Design the upper half of a drone's folding front arm, which carries a geared rotor at one end and turns on the body at the other; 200,000 are needed a year. From the rotor axis, with z = 0 at the top of the beam, the hinge axis is at x = -85.5, where the root fits between a shelf at z = -12.7 and a ring whose face is at -4.7 and whose bore is 7.2 mm, and four 0.8 mm leads, already fitted with a plug, must leave through the hinge's middle; a motor 10 mm across lies from x = -13.2 to -33.2 at z = -6.3 and gives off about 3 W, a 20.1 mm crown gear turns on the rotor axis under a 4 x 2 mm bush whose top is at z = 4, and a cover closes the underside from z = -11.4 down. Four 1.4 x 5 mm screws come up through the cover, two at x = -11.5, 4.2 mm to each side of the middle, and two on the middle line at x = -40 and -62; in the cover lie the hinge's detent and its spring, up to z = -8 and as far out as x = -67, and the arm must keep them down. The hub hangs at z = 5.6 and the blades sweep above 5.4, pulling up with 1.05 N, and a knock of 10 N at the rotor puts 0.86 N m on the hinge.

Everything is laid in from below, so the arm is a trough with its roof on top, moulded in ABS with 1.2 mm walls.

The beam is 13.2 mm wide. Beside the motor its walls thin to 0.92 mm, which leaves an air gap of about 0.6 mm on each side of the can; the roof clears its top by only 0.1 mm. Eight slots above let the rotor's downwash in. Two cradle ribs hold the can, so air can pass on both sides.

The pod's cap rises to z = 5.4, just under the hub, which gives the bush a seat over its whole length. The seat is 3.96 mm across, for a light press.

Toward the hinge the beam's top drops by 5 mm to pass under the ring. There the root carries a journal 7 mm across and 2.6 mm high, with a 4 mm bore for the leads. The plug would not go through that bore, so a 1.2 mm slit runs from bore to rim and the leads are laid in sideways.

The arm is symmetrical about its length, so one mould serves left and right.

The part in build123d (millimetres):

```python
"""Front arm."""

import math
from collections import namedtuple
from functools import cache
from build123d import *

WALL = 1.2
DRAFT = 0.6  # ribs, bosses and hidden walls
SKIN_DRAFT = 1
SHUT_OFF = 3  # edges along which the halves of a mould shut on each other
CORNER_R, RIB_ROOT_R = WALL / 2, WALL / 4  # in the inside corners of walls; at the roots of small ribs and bosses
SCREW_L = 5
PILOT = 1.1
BOSS_D = 3.2
TIP_ROOM = 0.6  # under a screw's tip
PLAY = 0.2  # across a moulded running fit
Arm = namedtuple("Arm", "hinge level length angle swing rows tip slot_x")
FRONT = Arm((24.6, -44.4), 48.5, 85.5, -30.5, 112, [(-8, 0, -12.6), (-46, 0, -12.6), (-75, -5, -12.6)], 13.5, -23.7)
REAR = Arm((28, 44.3), 16, 88.5, 29.3, -118, [(-8, 0, -12.6), (-36, 0, -12.6), (-75, -0.2, -8.6)], 12, -24.3)
ARM_HALF, ARM_CHAMFER, ARM_BOTTOM = 6.6, 2.3, -12.6
ROOT_R, ROOT_STEP = 6.7, 0.2
POD_R = 12
POD_CAP = [(11.8, 1), (9.7, 3), (7.4, 4.3), (5, 5.1), (3.2, 5.4)]  # radius, height
POD_VENT, POD_VENTS = [(5.7, 0.85, 0.3), (9.5, 1.55, 0.3)], 6
SLOT_L, SLOT_W, SLOT_PITCH, SLOT_ROWS = 4, 1.9, 5.7, 5.4
POD_SCREW, ARM_SCREWS = (-11.5, 4.2), (-40, -62)  # the pod's bosses stand 0.6 clear of the crown gear
POD_PAD_H = 0.8
JOURNAL_D = 7
JOURNAL_H = 2.6
WIRE_BORE = 4
LEAD_SLIT = 1.2  # from the journal's bore to the rim: the leads are laid in with their plug on
LEAD_GRIP = (10.5, 3.45, 0.05)  # ribs that grip the leads ahead of their twist: from the hinge axis, from the middle, squeeze
DETENT_H = 3.4
DETENT_SHOULDER = 5.9
DETENT_END = 8.5
SPRING_L = 10
MOTOR_D = 10
MOTOR_L = 20
MOTOR_X, MOTOR_Z = -13.2, -6.3
MOTOR_GLUE = 0.02
MOTOR_WALL = 0.92
BUSH_D, BUSH_L, BUSH_Z = 4, 2, (-11, 2)  # ISO 2795 bushes 2 x 4 x 2, each pressed to a shoulder
SHAFT_D = 2
PRESS = 0.04
WIRE_D = 0.8


def slope(angle):
    return math.tan(math.radians(angle))


def both(half):
    """A whole plan from its left half."""
    return [*half, *((-p[0], *p[1:]) for p in reversed(half) if p[0])]


def across(half):
    """A whole plan from its half on +Y."""
    return [*half, *((p[0], -p[1], *p[2:]) for p in reversed(half) if p[1])]


def rectangle(x0, x1, y0, y1, *radius):
    return [(x0, y0, *radius), (x1, y0, *radius), (x1, y1, *radius), (x0, y1, *radius)]


def outline(plan, z=0, inset=0):
    """The plan's wire at height z, moved inward by inset."""
    points = [Vector(p[0], p[1], z) for p in plan]
    hand = math.copysign(1, sum(a.cross(b).Z for a, b in zip(points, points[1:] + points[:1])))
    corners = []
    for k, point in enumerate(points):
        a, b = (point - points[k - 1]).normalized(), (points[(k + 1) % len(points)] - point).normalized()
        point += Vector(0, 0, hand).cross(a + b) * (inset / (1 + a.dot(b)))
        r = max(plan[k][2] - inset * math.copysign(1, hand * a.cross(b).Z), 0.15) if len(plan[k]) > 2 else 0
        half = math.radians(a.get_angle(b)) / 2
        corners.append([point - a * r * math.tan(half), point + (b - a).normalized() * r * (1 / math.cos(half) - 1), point + b * r * math.tan(half)] if r else [point])
    edges = []
    for corner, following in zip(corners, corners[1:] + corners[:1]):
        edges += [Edge.make_three_point_arc(*corner)] if len(corner) > 1 else []
        edges.append(Edge.make_line(corner[-1], following[0]))
    return Wire(edges)


def stack(plan, levels):
    """Ruled through the plan at each (z, inset)."""
    return Solid.make_loft([outline(plan, z, inset) for z, inset in levels], ruled=True)


def prism(plan, root, tip, inset=0, true_at=None, draft=DRAFT):
    """The plan from height root to height tip, narrowing toward the tip; it has its size at true_at, or else at the root."""
    true_at, lean = root if true_at is None else true_at, math.copysign(slope(draft), tip - root)
    return stack(plan, [(z, inset + (z - true_at) * lean) for z in (root, tip)])


def rib(x0, x1, y0, y1, root, tip, draft=DRAFT):
    """A drafted block, measured at its tip."""
    return prism(rectangle(x0, x1, y0, y1), root, tip, true_at=tip, draft=draft)


def post(x, y, d, root, tip, draft=DRAFT):
    """A drafted boss or cored hole, d across at its tip."""
    high = abs(tip - root)
    return Solid.make_cone(d / 2 + high * slope(draft), d / 2, high, Plane((x, y, root), z_dir=(0, 0, tip - root)))


def rod(x, y, d, z0, z1):
    return Solid.make_cylinder(d / 2, abs(z1 - z0), Plane((x, y, min(z0, z1))))


def profile(points, plane, half):
    """The outline on that plane, drawn out by half to each side."""
    return Solid.extrude(plane.offset(-half) * Face(outline(points)), plane.z_dir * 2 * half)


def sharp_edges(shape, way):
    """The edges at which two faces meet in a ridge (way 1) or in a notch (-1)."""
    sides = {}
    for face in shape.faces():
        for edge in face.edges():
            sides.setdefault(edge, []).append((face.normal_at(edge @ 0.5), edge % 0.5))
    return ShapeList(edge for edge, (one, *other) in sides.items() if other and way * one[0].cross(other[0][0]).dot(one[1]) > 0.4)


def rounded(room, floor, radius=CORNER_R):
    """A room that is to be cut from a moulding, with its corners rounded: those at the height floor, and the upright ones."""
    return room.fillet(radius, sharp_edges(room, 1).filter_by(lambda edge: at_level(floor)(edge) or upright(edge)))


def at_level(z):
    """Picks the edges that lie at that height."""
    return lambda edge: all(abs((edge @ t).Z - z) < 0.01 for t in (0, 0.5, 1))


def upright(edge):
    return abs((edge % 0.5).Z) > 0.99


def along(table, x):
    """Straight between the table's rows, level beyond its ends."""
    table = sorted(table)
    for (x0, z0), (x1, z1) in zip(table, table[1:]):
        if x <= x1:
            return z0 + (z1 - z0) * max(x - x0, 0) / (x1 - x0)
    return table[-1][1]


def screw_pilot(x, y, head_z, way, start, length=SCREW_L):
    """The pilot hole from height start, for a screw whose head bears at head_z and which points that way along Z."""
    end = head_z + way * (length + TIP_ROOM)
    return post(x, y, PILOT - 0.04, start, end) if abs(end - start) > 3.5 else rod(x, y, PILOT, start, end)


def pod_outline(r, tip, z):
    """A circle, drawn out toward +X to an egg where tip is more than r."""
    if tip <= r:
        return Wire.make_circle(r, Plane.XY.offset(z))
    turns = [math.remainder(k * math.tau / 24, math.tau) for k in range(24)]
    return Wire([Edge.make_spline([Vector(math.cos(t), math.sin(t)) * (r + (tip - r) * math.exp(-((t / 0.55) ** 2))) + Vector(0, 0, z) for t in turns], periodic=True, parameters=list(range(25)))])


def pod(arm, inset=0):
    """The gear pod with its cap, from under the arm upward."""
    bulge, low = arm.tip - POD_R, ARM_BOTTOM - 1 - inset
    cap = [(r - inset * lean, z - inset * math.sqrt(1 - lean**2) * min(k, 1) - 0.4 * inset * (k == 0)) for k, ((r, z), lean) in enumerate(zip(POD_CAP, (1, 0.6, 0.42, 0.25, 0.1)))]
    rings = [pod_outline(r, r + bulge * (r / cap[0][0]) ** 3, z) for r, z in cap]
    foot = cap[0][0] + (cap[0][1] - low) * slope(SKIN_DRAFT + inset / 3)
    return Solid.make_loft([pod_outline(foot, foot + bulge, low), rings[0]], ruled=True) + Solid.make_loft(rings)


def root_top(arm):
    return arm.rows[-1][1] + ROOT_STEP


def top_of(arm, x):
    return along([(row[0], row[1]) for row in arm.rows], x)


def underside(arm, x):
    return along([(row[0], row[2]) for row in arm.rows], x)


def under_arm(arm, lift):
    """All that lies under a surface that runs lift above the arm's underside."""
    line = [(x, underside(arm, x) + lift) for x in (60, *(row[0] for row in arm.rows[1:]), -140)]
    line = [p for k, p in enumerate(line) if k in (0, len(line) - 1) or line[k - 1][1] != line[k + 1][1]]
    return profile([*line, (-140, -50), (60, -50)], Plane.XZ, 50)


def beam(arm, inset=0, roof=0):
    """The chamfered beam of an arm, or what lies inset inside its sides and roof under its top."""
    sections, low, blend = [], ARM_BOTTOM - 1 - inset, [WALL] * (inset >= MOTOR_WALL)
    for x in (*(row[0] for row in arm.rows), -arm.length):
        top, side = top_of(arm, x), lambda z: ARM_HALF - inset - (z - ARM_BOTTOM - WALL) * slope(SKIN_DRAFT)
        edge = top - ARM_CHAMFER - 0.41 * inset
        half = [(side(low), low), (side(edge), edge, *blend), (ARM_HALF - ARM_CHAMFER - 0.15 - 1.41 * inset + roof, top - roof, *blend)]
        sections.append(Plane.YZ.offset(x) * outline(both(half)))
    return Solid.make_loft(sections, ruled=True)


@cache
def arm_body(arm_is_front, inset=0):
    """Pod, beam and root of an arm, or what lies inset inside them."""
    arm, low = FRONT if arm_is_front else REAR, ARM_BOTTOM - 1 - inset
    root = post(-arm.length, 0, 2 * (ROOT_R - 0.1 - inset), low, root_top(arm) - inset)
    if inset >= WALL:  # the steel in the slit for the leads shuts on this wall, so it leans
        high = root_top(arm) - inset - root_floor(arm).position.Z
        root = rounded(post(-arm.length, 0, 2 * (ROOT_R - inset - high * slope(SHUT_OFF)), low, root_top(arm) - inset, SHUT_OFF), root_top(arm) - inset)
    return pod(arm, inset) + beam(arm, inset, inset) + root


def motor_seat(play):
    return Solid.make_cylinder(MOTOR_D / 2 + play, MOTOR_L, Plane((MOTOR_X, 0, MOTOR_Z), z_dir=(-1, 0, 0)))


def motor_ribs(arm):
    return [arm.slot_x + k * SLOT_PITCH for k in (1, -1)]


def arm_screws(arm):
    """x, y and the level that the length counts from: two countersunk screws in the pod, two pan heads in wells along the arm."""
    return [*((POD_SCREW[0], side * POD_SCREW[1], ARM_BOTTOM) for side in (1, -1)), *((x, 0, underside(arm, x) + 1.4) for x in ARM_SCREWS)]


def root_floor(arm):
    """On the hinge axis, on the inner face of the arm's cover."""
    return Pos(-arm.length, 0, underside(arm, -arm.length) + WALL)


def lead_slit(arm):
    rim = underside(arm, -arm.length) + WALL
    return Pos(-arm.length, 0) * rib(-ROOT_R - 1, -1, -LEAD_SLIT / 2, LEAD_SLIT / 2, root_top(arm) + JOURNAL_H + 1, rim)


arm = FRONT

top, front = root_top(arm), arm is FRONT
bosses = [post(x, y, BOSS_D - 0.2 * bool(y), 3, z + WALL + POD_PAD_H * bool(y)) for x, y, z in arm_screws(arm)]
cradles = [rib(x - 0.45, x + 0.45, -ARM_HALF, ARM_HALF, 1, MOTOR_Z) for x in motor_ribs(arm)]
keeper = root_floor(arm) * rib(DETENT_SHOULDER, DETENT_END + SPRING_L, -WALL / 2, WALL / 2, 12, DETENT_H + PLAY)  # over the detent and its spring
x, y, squeeze = LEAD_GRIP
grips = [root_floor(arm) * rib(x - 0.45, x + 0.45, side * y, side * ARM_HALF, 12, WIRE_D - squeeze) for side in (1, -1)]
air_ends = MOTOR_X - MOTOR_L, MOTOR_X - 0.5
air_way = beam(arm, MOTOR_WALL, WALL) & rib(*air_ends, -ARM_HALF, ARM_HALF, ARM_BOTTOM, 0)
room = arm_body(front, WALL) + air_way - [*bosses, *cradles, keeper, post(0, 0, BUSH_D + 2.2, 6, BUSH_Z[1])]
# the roots of ribs and bosses are rounded; the cap's obtuse crease and the shallow steps of the wall are not
roots = sharp_edges(room, 1).filter_by(lambda edge: edge.length < 2 * POD_R and (edge @ 0.5).Z > ARM_BOTTOM + MOTOR_WALL)
roots = roots.filter_by(lambda edge: all(abs((edge @ 0.5).X - step) > PLAY for step in (*air_ends, -arm.length)))
with BuildPart() as shell:
    add(arm_body(front) - under_arm(arm, WALL))
    add([room.fillet(RIB_ROOT_R, roots) - grips, motor_seat(MOTOR_GLUE)], mode=Mode.SUBTRACT)
    # hollow journal, slit for the leads
    with Locations((-arm.length, 0, top)):
        Cylinder(JOURNAL_D / 2, JOURNAL_H, align=(Align.CENTER, Align.CENTER, Align.MIN))
    chamfer(shell.edges().filter_by(GeomType.CIRCLE).filter_by(lambda e: (e.arc_center - Vector(-arm.length, 0, top + JOURNAL_H)).length < 0.01), 0.3)
    add([rod(-arm.length, 0, WIRE_BORE, top - 2, top + JOURNAL_H), lead_slit(arm)], mode=Mode.SUBTRACT)
    # bush seat, shaft hole, pilots
    add([rod(0, 0, BUSH_D - PRESS, 0, BUSH_Z[1] + BUSH_L), post(0, 0, SHAFT_D + 0.6, 0, 7)], mode=Mode.SUBTRACT)
    add([screw_pilot(x, y, z, 1, z) for x, y, z in arm_screws(arm)], mode=Mode.SUBTRACT)
    # vents over the motor and in the cap
    with BuildSketch(Plane.XY.offset(-WALL - 0.5)):
        with Locations((arm.slot_x, 0)):
            with GridLocations(SLOT_PITCH, SLOT_ROWS, 4, 2):
                SlotOverall(SLOT_L, SLOT_W)
    extrude(amount=WALL + 0.5, mode=Mode.SUBTRACT)
    vent = prism(across(POD_VENT), 1, 7, draft=0)
    add([Rot(0, 0, (k + 0.5) * 360 / POD_VENTS) * vent for k in range(POD_VENTS)], mode=Mode.SUBTRACT)

result = shell.part
```
